Outer lid of the swinging gear case that drives a robot vacuum's left wheel. Datum: the wheel's axle; u rearward, v up, w outward from the motor's face, mm.

- The case's mouth is at w 14.5. Its outline wraps radius 19.8 about the axle, 13.6 about the motor at (−51, 7) and 5 about the arm's pivot at (−69.5, −14.5). Screws of 2.2 mm at (−26, −19), (−56, −10.5) and (19, −8).
- It bears the axle's ⌀4 steel end at 80 rpm, with up to 50 N at peak torque.
- It steadies two ⌀2 gear pins at (−36.1, 0.8) and (−20.1, 3.5). Their gears end at w 10.3 and 14.3.
- The axle's gear has a moulding scar on its outer face, between radius 2.5 and 5.
- A spring pulls rearward with 14 N at (−66, 35), to press the wheel down.
- The spring's lever passes a slot in the chassis' roof. When the robot is lifted, the arm drops by 25° until the slot's rear end stops it, on the lever's rear edge near (−61, 32).
- A wall stands at w 19.
- 300,000 a year.

A steel axle turns in this part, so I mould it in PA6, which slides on steel without a separate bush. The plate is 2 mm thick. At 50 N the ⌀4 journal presses with 50 / (4 × 2) = 6.25 MPa, and it turns slowly.

The spring's lever grows out of the same plate, which saves a bracket. It stands free for about 20 mm and is some 11 mm wide at its root, so 14 N bends it with about 7 MPa. At full drop the slot's end pushes it forward, against the spring, some 17 mm above the root. Moist PA6 yields near 40 MPa, which takes 40 × 2 × 11² / 6 / 17 = 95 N there, about seven times the spring's pull. The knock of a wheel that drops suddenly is still to be tried.

The gear pins end in blind holes, capped outside, so a pin that creeps loose stays in. A spacer reaches down to the first gear and keeps it in its plane. The second gear ends close under the plate and needs none.

A ring groove 0.5 mm deep round the axle gives the gear's scar room to turn.

CAD program (build123d, mm):

```python
"""Left wheel cover."""

from math import acos, atan2, cos, degrees, hypot, radians, sin, tan
from build123d import *

DRAFT, FREE_DRAFT = 0.5, 1  # degrees: in the pin holes; on the spacer and the caps. The ring groove's flanks lean far more; all other walls are short and straight
ADD = Mode.ADD
CUT = Mode.SUBTRACT
PLANES = {"z": (Plane.XY, 1), "x": (Plane.YZ, 1), "y": (Plane.XZ, -1)}  # outlines lie in (x, y), (y, z), (x, z)


def polar(radius, angle, centre=(0, 0)):
    return centre[0] + radius * cos(radians(angle)), centre[1] + radius * sin(radians(angle))


def bearing(a, b):
    return degrees(atan2(b[1] - a[1], b[0] - a[0]))


def apex(a, to_a, b, to_b):
    """The place at two given distances from a and b, left of the line from a to b."""
    base = hypot(b[0] - a[0], b[1] - a[1])
    return polar(to_a, bearing(a, b) + degrees(acos((to_a**2 + base**2 - to_b**2) / (2 * to_a * base))), a)


def mitre(before, after, by):
    """The shift of a corner whose two sides, with these normals, move out by so much."""
    return polar(by / cos(radians((after - before + 180) % 360 - 180) / 2), before + ((after - before + 180) % 360 - 180) / 2)


def hull(*circles):
    """An outline: a belt laid anticlockwise round circles (place, radius); a negative radius is a hollow."""
    return tuple((*place, radius) for place, radius in circles)


def disc(place, d):
    return hull((place, d / 2))


def discs(places, d):
    return [disc(place, d) for place in places]


def profile(shape, grow=0):
    """The sketch of an outline, grown or shrunk all round."""
    if len(shape) == 1:
        return Face(Wire.make_circle(shape[0][2] + grow, Plane((*shape[0][:2], 0))))
    normals = [bearing(a, b) - degrees(acos((a[2] - b[2]) / hypot(b[0] - a[0], b[1] - a[1]))) for a, b in zip(shape, shape[1:] + shape[:1])]
    corners = []
    for (x, y, r), before, after in zip(shape, normals[-1:] + normals[:-1], normals):
        radius = max(r + grow, 0.2) if r > 0 else min(r + grow, -0.2) if r < 0 else 0
        dx, dy = mitre(before, after, r + grow - radius) if radius != r + grow else (0, 0)
        sweep = (after - before) % 360 if r > 0 else -((before - after) % 360)
        corners.append([polar(radius, before + sweep * k, (x + dx, y + dy)) for k in ((0, 0.5, 1) if r else (0,))])
    edges = []
    for corner, following in zip(corners, corners[1:] + corners[:1]):
        edges += [Edge.make_three_point_arc(*corner)] if len(corner) == 3 else []
        edges.append(Edge.make_line(corner[-1], following[0]))
    return Face(Wire(edges))


def block(shape, start, end, grow=0, draft=DRAFT, along="z", edge=0):
    """An outline extruded from start to end. It narrows by its draft, and its far edge may be rounded."""
    plane, sign = PLANES[along]
    near, shrink = profile(shape, grow).moved(Pos(0, 0, sign * start)), abs(end - start) * tan(radians(draft))
    way = 1 if sign * end > sign * start else -1
    if not draft:
        solid = Solid.extrude(near, (0, 0, sign * (end - start)))
    elif len(shape) == 1:
        radius = shape[0][2] + grow
        solid = Solid.make_cone(radius, radius - shrink, abs(end - start), Plane((*shape[0][:2], sign * start), z_dir=(0, 0, way)))
    else:
        solid = Solid.make_loft([near.outer_wire(), profile(shape, grow - shrink).moved(Pos(0, 0, sign * end)).outer_wire()], ruled=True)
    if edge:
        solid = solid.fillet(edge, solid.faces().sort_by(Axis.Z)[-(way > 0)].edges())
    return solid.moved(plane.location)


def pad(shapes, start, end, mode=ADD, **how):
    """Adds one outline, or a list of them, to the part that is being built."""
    add([block(shape, start, end, **how) for shape in (shapes if isinstance(shapes, list) else [shapes])], mode=mode)


def pocket(shapes, mouth, floor, **how):
    pad(shapes, mouth, floor, CUT, **how)


def bore(places, d, mouth, floor, along="z"):
    """Plain round holes, without draft."""
    pocket(discs(places, d), mouth, floor, draft=0, along=along)


def turned(*corners, at=(0, 0)):
    """A half section (radius, z) revolved about an upright axis."""
    section = Face(Wire.make_polygon([(0, r, z) for r, z in corners]))
    return Solid.revolve(section, 360, Axis.Z).moved(Pos(*at))


LARGE, SMALL = 2.9, 2.2  # thread-forming screws
BOSS, CLEAR = {LARGE: 6.2, SMALL: 4.8}, {LARGE: 3.2, SMALL: 2.5}
PIN_CAP = 0.9
MODULE = 0.6
PINION = 12
WHEEL = 42
AXLE_GEAR = 56
SHIFT = 0.3  # profile shift: out on the pinions, in on the wheels
GEAR_PIN = 2
WHEEL_FACE = 3
PINION_FACE = 5
CASE_WALL = 1.8
CASE_FLOOR = 2
GEAR_ROOM = 0.8


def shift(teeth):
    return SHIFT if teeth == PINION else -SHIFT


def tip(teeth):
    return MODULE * (teeth / 2 + 1 + shift(teeth))


def centres(a, b):
    return MODULE * ((a + b) / 2 + shift(a) + shift(b))


def lobe(teeth):
    """Outer radius of a gear case round this gear."""
    return tip(teeth) + GEAR_ROOM + CASE_WALL


BAND_LOW = 20.5
FLOOR_LOW = BAND_LOW
TYRE_D = 70
AXLE_SEAT = 5
AXLE_Z = TYRE_D / 2
PIVOT_Y = -69.5
PIVOT_Z = FLOOR_LOW
CASE_DEPTH = 14.5  # from the motor's face to the cover
W_MOTOR, W_PIVOT, W_HOOK = (-51, 7), (PIVOT_Y, PIVOT_Z - AXLE_Z), (-66, 35)  # in the gear case, from the axle
W_SECOND = polar(centres(PINION, AXLE_GEAR), 170)
W_FIRST = apex(W_SECOND, centres(PINION, WHEEL), W_MOTOR, centres(PINION, WHEEL))
W_SCREWS = [(-26, -19), (-56, -10.5), (19, -8)]
SPRING_EYE = 2.4


def gear_cover(shape, depth, screws, pins, uncapped=()):
    """Its blind holes bear the free ends of the gear pins."""
    top = depth + CASE_FLOOR
    pad([shape, *discs(screws, BOSS[SMALL] + 0.4)], depth, top, draft=0)
    bore(screws, CLEAR[SMALL], depth, top)
    for place, gear_top in pins:
        if gear_top < depth - 0.5:  # a spacer holds the gear in its plane
            pad(disc(place, 4.4), depth, gear_top + 0.2, draft=FREE_DRAFT)
        if place not in uncapped:
            pad(disc(place, 4), top, top + PIN_CAP, draft=FREE_DRAFT)
        pocket(disc(place, GEAR_PIN + 0.18), gear_top, top)


FIRST_Z = 2.3
SECOND_Z = 6.3
CLUSTER = WHEEL_FACE + PINION_FACE
WHEEL_CASE = hull(((0, 0), lobe(AXLE_GEAR)), (W_MOTOR, 13.6), (W_PIVOT, 5))
GATE_ROOM = 0.5

with BuildPart() as cover:
    pad(hull((W_HOOK, 3.6), ((-60, 8), 6)), CASE_DEPTH, CASE_DEPTH + CASE_FLOOR, draft=0)  # the spring's lever
    gear_cover(WHEEL_CASE, CASE_DEPTH, W_SCREWS, [(W_FIRST, FIRST_Z + CLUSTER), (W_SECOND, SECOND_Z + CLUSTER)])
    bore([W_HOOK], SPRING_EYE, CASE_DEPTH, CASE_DEPTH + CASE_FLOOR)
    bore([(0, 0)], AXLE_SEAT - 0.85, CASE_DEPTH, CASE_DEPTH + CASE_FLOOR)
    add(turned((2.5, CASE_DEPTH), (5, CASE_DEPTH), (4.6, CASE_DEPTH + GATE_ROOM), (2.9, CASE_DEPTH + GATE_ROOM)), mode=CUT)  # the axle gear's gate scar runs in it

result = cover.part
```
